Please design the removable side wall of a curved finger guide. It carries four bearing axles and one end of the hand strap.

Take the knuckle centre as origin, with x to the wrist, y outward through this wall and z up. Coordinates (s, n) are x, z tilted 24° down toward the wrist.

The axle bushes have 4.48 mm barrels and 6 × 0.4 mm flanges. They sit at radii 27.5 and 19.5 mm, at 0° and 40° from upright, with their inner faces at y 11.2. A finger arc of radius 32 mm swings inside, its side at y 9.7. Fully open, it ends 75° from upright. The track that the bearings run on, 22.5 to 24.5 mm in radius with its side at y 10, then ends at 84°. The bearings' flanges are 7.2 mm across.

The wall stands on a motor plate at y 9, with a 2 mm dowel at (21.9, 8.4) and an M3 screw at (26.9, 8.6). It also meets a frame face at y 11.2, with an M2 screw at (26, 24.5). The screw of the outer axle at 0° runs into a pin that ties this wall to the opposite one.

The strap is 12 mm wide and 2 mm thick, 3 mm where its hook tape is sewn on, and pulls 30 N. One bearing may see 60 N. Skin lies 12 mm above the knuckle centre, measured square to the back of the hand, which falls 42° toward the wrist. Five a year.

The wall needs accurate axle positions, but also a foot and a strap anchor at different depths. Resin printing makes these in one piece without tooling. The bush seats and the dowel hole are then sized in a jig.

The plate is 2.8 mm thick, from y 11.2 to 14. Its crown follows a 32.3 mm radius over the finger arc, and its lower edge arches clear of the knuckle. The bush flanges sink 0.4 mm into the inner face.

A foot reaches in to the motor plate at y 9, so the dowel and M3 screw hold the wall directly against metal. Near the crown, a raised land stands 0.3 mm from the arc and catches it only in a hard sideways knock.

The strap folds round a 4 mm bar that stands 3.5 mm off the wall. With 30 N at the middle of its 16.6 mm span, the bar sees at most 30 × 16.6 / 4 / 6.28 = 20 MPa.

The part in build123d (millimetres):

```python
"""Inner cheek."""

from math import cos, radians, sin, tan
from build123d import *

SLOPE = 24  # s falls toward the wrist
HAND_R, HAND_SLOPE = 12, 42


def over_hand(s, lift=0):
    """The point (s, n) that lies this far above the back of the hand."""
    angle = radians(HAND_SLOPE - SLOPE)
    return s, (HAND_R + lift - s * sin(angle)) / cos(angle)


def turned(point, angle, origin=(0, 0)):
    c, s = cos(radians(angle)), sin(radians(angle))
    return origin[0] + point[0] * c - point[1] * s, origin[1] + point[0] * s + point[1] * c


M16 = 1.6
M2 = 2
M3 = 3
CLEAR = {M16: 1.8, M2: 2.2, M3: 3.3}
PIN_FIT = 2.03
PRINT_GAP, LEAD_IN = 0.2, 0.3
CHEEK_Y, CHEEK_T = 14, 2.8
CHEEK_IN = CHEEK_Y - CHEEK_T
CHEEK_R = 32.3
CHEEK_REAR = [(29.5, 28, 2), (*over_hand(31.5), 2)]  # (s, n)
CHEEK_ARCH = [(2.4, 14.3, 10), (-4.2, 14.3, 2)]  # clears the knuckle
RAIL_R, RAIL_T = 23.5, 2
BEARING_D = 6
FLANGE_D = 7.2
PAIR_ANGLES = (0, 40)
AXLE_RADII = (RAIL_R + (RAIL_T + BEARING_D) / 2, RAIL_R - (RAIL_T + BEARING_D) / 2)
AXLES = [(r, a) for a in PAIR_ANGLES for r in AXLE_RADII]
COLLAR_D = 6
COLLAR_T = 0.4
COLLAR_SEAT = 4.5
LAND_R, LAND_ANGLES, LAND_GAP = 30.4, (-3, 34), 0.3
SHOULDER_ANGLE = 41
PLATE_NOSE_X, PLATE_NOSE_R = -4.2, 2
BAR_D = 4
STRAP_W = 12
STRAP_SLOT = 3.5  # behind the bar: passes the webbing where its hook tape is sewn on, 3 thick
BAR_SPAN = STRAP_W + BAR_D + 0.6
FAR_BAR, FAR_BAR_LEAN = (27, CHEEK_Y + STRAP_SLOT + BAR_D / 2, 11), 26
FAR_LUG, FAR_LUG_D = (20.6, 24.8), 6.4
FOOT_TOP = 12.3
FOOT_REAR = 31
FOOT = [(*over_hand(18.9), 1), (18.9, 10, 1), (22.9, FOOT_TOP, 1)]
FOOT_SCREW = (26.9, 8.6)
FOOT_DOWEL = (21.9, 8.4)
BRIDGE_SCREW = (26, 24.5)
MOTOR_W = 11
ARC_R = 32
ARC_W = 19.4
BRACKET_Y = MOTOR_W / 2
BRACKET_T = 3.5


def polar(r, angle):
    """A point at this angle from the upright, leaning toward the wrist."""
    return r * sin(radians(angle)), r * cos(radians(angle))


def from_drive(s, n):
    return turned((s, n), -SLOPE)


def side(y, slope=0, origin=(0, 0)):
    """A plane for side views at y, whose normal looks along -Y."""
    return Plane((origin[0], y, origin[1]), (cos(radians(slope)), 0, sin(radians(slope))), (0, -1, 0))


def outline(corners, plane=Plane.XY):
    """A polygon from (x, y, corner radius)."""
    with BuildSketch(plane) as sketch:
        with BuildLine():
            Polyline([c[:2] for c in corners], close=True)
        make_face()
        for x, y, r in corners:
            if r:
                fillet(sketch.vertices().sort_by_distance((x, y, 0))[0], r)
    return sketch.sketch


def slab(corners, y0, y1, slope=0, origin=(0, 0), mode=Mode.ADD):
    """Extrudes a side view from y0 to y1."""
    return extrude(outline(corners, side(y0, slope, origin)), y1 - y0, dir=(0, 1, 0), mode=mode)


def bore(places, d, y0, y1, slope=0, origin=(0, 0), mode=Mode.SUBTRACT):
    """Round holes, or bosses, from y0 to y1."""
    with BuildSketch(side(y0, slope, origin)) as rounds:
        with Locations(places):
            Circle(d / 2)
    return extrude(rounds.sketch, y1 - y0, dir=(0, 1, 0), mode=mode)


def lead_in(places, d, y, facing, slope=0):
    """Chamfers the mouths of bores in the face at y, which looks along +Y or -Y."""
    with Locations([Plane(side(y, slope).from_local_coords(place), z_dir=(0, -facing, 0)) for place in places]):
        Cone(d / 2 + LEAD_IN, d / 2 - LEAD_IN, 2 * LEAD_IN, align=(Align.CENTER, Align.CENTER, Align.MIN), mode=Mode.SUBTRACT)


def sector(r0, r1, a0, a1, plane=Plane.XY):
    with BuildSketch(plane) as sketch:
        with BuildLine():
            ThreePointArc(polar(r1, a0), polar(r1, (a0 + a1) / 2), polar(r1, a1))
            Line(polar(r1, a1), polar(r0, a1))
            ThreePointArc(polar(r0, a1), polar(r0, (a0 + a1) / 2), polar(r0, a0))
            Line(polar(r0, a0), polar(r1, a0))
        make_face()
    return sketch.sketch


def cheek_crown():
    """The corners whose fillets give the cheek its nose and the arc over the bearings."""
    return [(PLATE_NOSE_X, CHEEK_R, PLATE_NOSE_R), (CHEEK_R * tan(radians(SHOULDER_ANGLE / 2)), CHEEK_R, CHEEK_R)]


def bearing_seats(way):
    """What the cheek has for the guide: a land beside the finger's arc, notched for the bearings' flanges, and seats for the four bushes."""
    seats, land = [polar(*axle) for axle in AXLES], ARC_W / 2 + LAND_GAP
    with BuildPart() as lands:
        extrude(sector(LAND_R, ARC_R, *LAND_ANGLES, side(way * land)), CHEEK_IN + 0.5 - land, dir=(0, way, 0))
        bore(seats, FLANGE_D + 2 * LAND_GAP, -CHEEK_Y, CHEEK_Y)
    add(lands.part)
    bore(seats, COLLAR_SEAT, 0, way * (CHEEK_Y + 1))
    bore(seats, COLLAR_D + 2 * PRINT_GAP, 0, way * (CHEEK_IN + COLLAR_T))


def far_bar():
    return Plane(FAR_BAR, (0, -1, 0), (cos(radians(FAR_BAR_LEAN)), 0, sin(radians(FAR_BAR_LEAN))))


def strap_bar(plane, reach):
    """A round staple: the bar lies along the plane's Y, and its two arms run along X."""
    with BuildPart() as staple:
        with BuildLine(plane) as path:
            FilletPolyline((reach, -BAR_SPAN / 2), (0, -BAR_SPAN / 2), (0, BAR_SPAN / 2), (reach, BAR_SPAN / 2), radius=BAR_D / 2 + 0.2)
        with BuildSketch(Plane(path.line @ 0, z_dir=path.line % 0)):
            Circle(BAR_D / 2)
        sweep(path=path.wire())
    return staple.part


with BuildPart() as cheek:
    slab([*cheek_crown(), (*turned((14, CHEEK_R), -SHOULDER_ANGLE), 10), *((*from_drive(s, n), r) for s, n, r in CHEEK_REAR), *CHEEK_ARCH], CHEEK_IN, CHEEK_Y)
    fillet(cheek.faces().sort_by(Axis.Y)[-1].edges(), 1)
    bore([FAR_LUG], FAR_LUG_D, CHEEK_IN, CHEEK_Y, mode=Mode.ADD)
    # The foot stands on the motor plate
    slab([(*over_hand(FOOT[0][0] + 0.6, 0.2), 1), *FOOT[1:], (FOOT_REAR - 0.5, FOOT_TOP, 1), (*over_hand(FOOT_REAR - 0.5, 1), 2)], BRACKET_Y + BRACKET_T, CHEEK_IN + 1, -SLOPE)
    add(strap_bar(far_bar(), FAR_BAR[1] - CHEEK_IN - 1))
    bearing_seats(1)
    bore([FOOT_DOWEL], PIN_FIT, BRACKET_Y, CHEEK_Y, -SLOPE)
    lead_in([FOOT_DOWEL], PIN_FIT, BRACKET_Y + BRACKET_T, -1, -SLOPE)
    bore([FOOT_SCREW], CLEAR[M3], BRACKET_Y, CHEEK_Y, -SLOPE)
    bore([BRIDGE_SCREW], CLEAR[M2], CHEEK_IN, CHEEK_Y, -SLOPE)

result = cheek.part
```
